Over the servo of a linear axis goes a hood that keeps hands and falling parts away from its 200 V plugs; 1,200 are needed a year. With x from the hood's front, z from the bed and y from the centre plane, it covers a motor 40 wide with plugs up to z 63, and is held by M3 threads at x 10, y ±20.5 on a housing 47 wide with its top at z 59, and at x 85, y ±15 on a sheet shelf at z 75 whose place varies with saw cut and bend. The shelf is bent from a plate 46 wide, at x 98 to 100, which closes the rear end up to the shelf. In front, a rib up to z 53 passes under it, two leads leave at the rear at y ±12.5, z 59.5 in bushing heads 13 mm wide and 11.4 high, and it may reach z 90 and x 110; fitters take it off from above.

The plugs carry 200 V, so the hood is made of flame-retardant ABS, which also insulates. At 1,200 a year one simple mould pays, and the shape is kept to what a two-plate tool can release: everything opens upward or downward, with no slides.

The shell is 106 mm long and 53 wide, with 2 mm walls and draft of 1° at the sides and 3° at the ends. That leaves about 0.7 mm to the housing on each side. Notches in both end walls, open at the skirt, let it drop over the rib in front and the leads behind.

The nose reaches z 60, and the roof rises at 30° to z 77, so that its underside rests on the shelf. In front, two bosses stand on the housing and take sunk M3 cap screws. The rear holes are slots 5 mm long, which take up the shelf's variation.

The model, in FreeCAD:

```python
"""Hood."""

import math
import FreeCAD as App
import Part
from FreeCAD import Vector

CLEAR = {2.5: 2.7, 3: 3.4, 4: 4.5}
CAP_HEAD = {2.5: 4.5, 3: 5.5, 4: 7}
HEAD_Z = 59
HOOD_W = 53
HOOD_WALL = 2
HOOD_L = 106
SKIRT_Z, NOSE_Z, HOOD_TOP, HOOD_SLOPE = 45, 60, 77, 30
HOOD_R, HOOD_INNER_R, SIDE_DRAFT, END_DRAFT = 1.5, 0.6, 1, 3
FRONT_NOTCH_Z, REAR_NOTCH_Z, NOTCH_W = 53.5, 66, 48.4
HOOD_SCREW_X, HOOD_SCREW_Y, HOOD_SEAT_Z, HOOD_CBORE, BOSS_D = 10, 20.5, 61.5, 6.5, 9.5
REAR_SCREW_X, REAR_SCREW_Y, REAR_SLOT = 85, 15, 5  # the slots take up the play of saw cut and bend
SHELF_Z = HOOD_TOP - HOOD_WALL


def both_sides(half):
    """A closed outline from its half at +y."""
    return [*half, *[(-y, z) for y, z in reversed(half)]]


def prism(points, direction):
    """The polygon through the points, extruded."""
    return Part.Face(Part.makePolygon([*points, points[0]])).extrude(direction)


def hood_body(inset, radius):
    """The hood's outside, or with inset the room inside it."""
    side, end, slope = (math.tan(math.radians(a)) for a in (SIDE_DRAFT, END_DRAFT, HOOD_SLOPE))
    top, half = HOOD_TOP - inset, HOOD_W / 2 - inset
    nose = NOSE_Z - inset * math.tan(math.radians(45 - HOOD_SLOPE / 2))
    nose_x = inset + (nose - SKIRT_Z) * end
    profile = [(inset, SKIRT_Z), (HOOD_L - inset, SKIRT_Z), (HOOD_L - inset - (top - SKIRT_Z) * end, top), (nose_x + (top - nose) / slope, top), (nose_x, nose)]
    body = prism([Vector(x, -HOOD_W, z) for x, z in profile], Vector(0, 2 * HOOD_W, 0))
    section = both_sides([(half, SKIRT_Z), (half - (HOOD_TOP - SKIRT_Z) * side, HOOD_TOP)])
    body = body.common(prism([Vector(0, y, z) for y, z in section], Vector(HOOD_L, 0, 0))).removeSplitter()
    return body.makeFillet(radius, [e for e in body.Edges if e.CenterOfMass.z > SKIRT_Z + 1])


def rear_slot(x, y):
    """A straight slot along x through the shelf."""
    r, c = CLEAR[3] / 2, (REAR_SLOT - CLEAR[3]) / 2
    a, b = Vector(x - c, y - r, SHELF_Z), Vector(x + c, y - r, SHELF_Z)
    d, e = Vector(x + c, y + r, SHELF_Z), Vector(x - c, y + r, SHELF_Z)
    outline = Part.Wire([
        Part.LineSegment(a, b).toShape(),
        Part.Arc(b, Vector(x + c + r, y, SHELF_Z), d).toShape(),
        Part.LineSegment(d, e).toShape(),
        Part.Arc(e, Vector(x - c - r, y, SHELF_Z), a).toShape(),
    ])
    return Part.Face(outline).extrude(Vector(0, 0, HOOD_WALL))


def hood_holes():
    """The front screw holes and counterbores, with their draft, and the straight slots at the rear."""
    draft = math.tan(math.radians(SIDE_DRAFT))
    floor, well = HOOD_SEAT_Z - HEAD_Z, HOOD_TOP - HOOD_SEAT_Z
    holes = []
    for y in (-HOOD_SCREW_Y, HOOD_SCREW_Y):
        hole = Part.makeCone(CLEAR[3] / 2, CLEAR[3] / 2 + floor * draft, floor, Vector(HOOD_SCREW_X, y, HEAD_Z))
        cbore = Part.makeCone(HOOD_CBORE / 2, HOOD_CBORE / 2 + well * draft, well, Vector(HOOD_SCREW_X, y, HOOD_SEAT_Z))
        rim = [e for e in cbore.Edges if isinstance(e.Curve, Part.Circle) and math.isclose(e.Curve.Radius, HOOD_CBORE / 2)]
        holes += [hole, cbore.makeFillet((HOOD_CBORE - CAP_HEAD[3]) / 2, rim)]
    holes += [rear_slot(REAR_SCREW_X, y) for y in (-REAR_SCREW_Y, REAR_SCREW_Y)]
    return holes[0].multiFuse(holes[1:]).removeSplitter()


def screw_boss():
    """The screw boss at -y: round towards the middle, straight out through the side wall."""
    height = HOOD_TOP - HEAD_Z
    low = BOSS_D / 2
    high = low + height * math.tan(math.radians(SIDE_DRAFT))
    nose = Part.makeCone(low, high, height, Vector(HOOD_SCREW_X, -HOOD_SCREW_Y, HEAD_Z), Vector(0, 0, 1), 180)
    section = [(-low, HEAD_Z), (low, HEAD_Z), (high, HOOD_TOP), (-high, HOOD_TOP)]
    root = prism([Vector(HOOD_SCREW_X + x, -HOOD_SCREW_Y, z) for x, z in section], Vector(0, -BOSS_D, 0))
    return nose.fuse(root).removeSplitter()


def is_boss_root(edge):
    """Whether the edge is where a screw boss meets the side wall or the roof."""
    points = [v.Point for v in edge.Vertexes]
    return all(abs(p.x - HOOD_SCREW_X) < BOSS_D / 2 + 0.5 for p in points) and (
        all(p.z > HEAD_Z + 0.1 for p in points) or all(abs(p.y) > HOOD_W / 2 - HOOD_WALL - 0.5 for p in points)
    )


def hood_room():
    """What the mould's core fills: the inside less the two screw bosses, and a notch in each end wall."""
    room = hood_body(HOOD_WALL, HOOD_INNER_R)
    boss = screw_boss()
    room = room.cut(boss).cut(boss.rotated(Vector(HOOD_SCREW_X, 0, 0), Vector(0, 0, 1), 180)).removeSplitter()
    room = room.makeFillet(HOOD_INNER_R, [e for e in room.Edges if is_boss_root(e)])
    for x, high in ((0, FRONT_NOTCH_Z), (HOOD_L - 3 * HOOD_WALL, REAR_NOTCH_Z)):
        section = both_sides([(NOTCH_W / 2, SKIRT_Z), (NOTCH_W / 2 - (high - SKIRT_Z) * math.tan(math.radians(SIDE_DRAFT)), high)])
        notch = prism([Vector(x, y, z) for y, z in section], Vector(3 * HOOD_WALL, 0, 0))
        corners = [e for e in notch.Edges if e.CenterOfMass.z > high - 0.01 and abs(e.CenterOfMass.y) > 1]
        room = room.fuse(notch.makeFillet(HOOD_R, corners)).removeSplitter()
    return room


hood = hood_body(0, HOOD_R)
hood = hood.cut(hood_room())
hood = hood.cut(hood_holes()).removeSplitter()

result = hood
Part.show(result)
```
